A prosthetic hand's side plate, 2 mm of aluminium 5052 with a 3.4 mm hole, must be held 9.0 mm off the aluminium gear frame where one M3 screw passes through the plate into a tapped hole in the frame, and this piece keeps that distance. Allow 1.5 kN of clamp from the screw. A fixed steel cylinder of 14 mm diameter runs parallel to the screw, 10.6 mm from its axis, the place is under a glove where some damp gets in, and 1,500 are needed a year.

A plain tube does this, turned from 6061-T6 bar, drilled and cut to 9.0 mm. Aluminium matches the frame and the plate, and black anodising protects it from damp.

The steel cylinder decides the outside. Its surface lies 10.6 - 7 = 3.6 mm from the screw's axis, so a 6 mm tube passes it with 0.6 mm to spare. The bore is 3.2 mm, which keeps the tube close to centre on the screw and so protects that gap.

Chamfers of 0.3 mm on the outer edges leave an end face of 5.4 mm. Over the plate's 3.4 mm hole, 13.8 mm² bear: 1,500 N / 13.8 = 109 MPa, which the plate can take without a washer on this side.

The model, in CadQuery:

```python
"""Plate spacer."""

import cadquery as cq

NEAR_W = 20.5
WALL_W = (5, 11.5)

LENGTH = NEAR_W - WALL_W[1]

result = (
    cq.Workplane("XY")
    .circle(6 / 2)
    .extrude(LENGTH)
    .faces("<Z or >Z")
    .edges()
    .chamfer(0.3)
    .faces(">Z")
    .workplane()
    .hole(3.2)
)
```
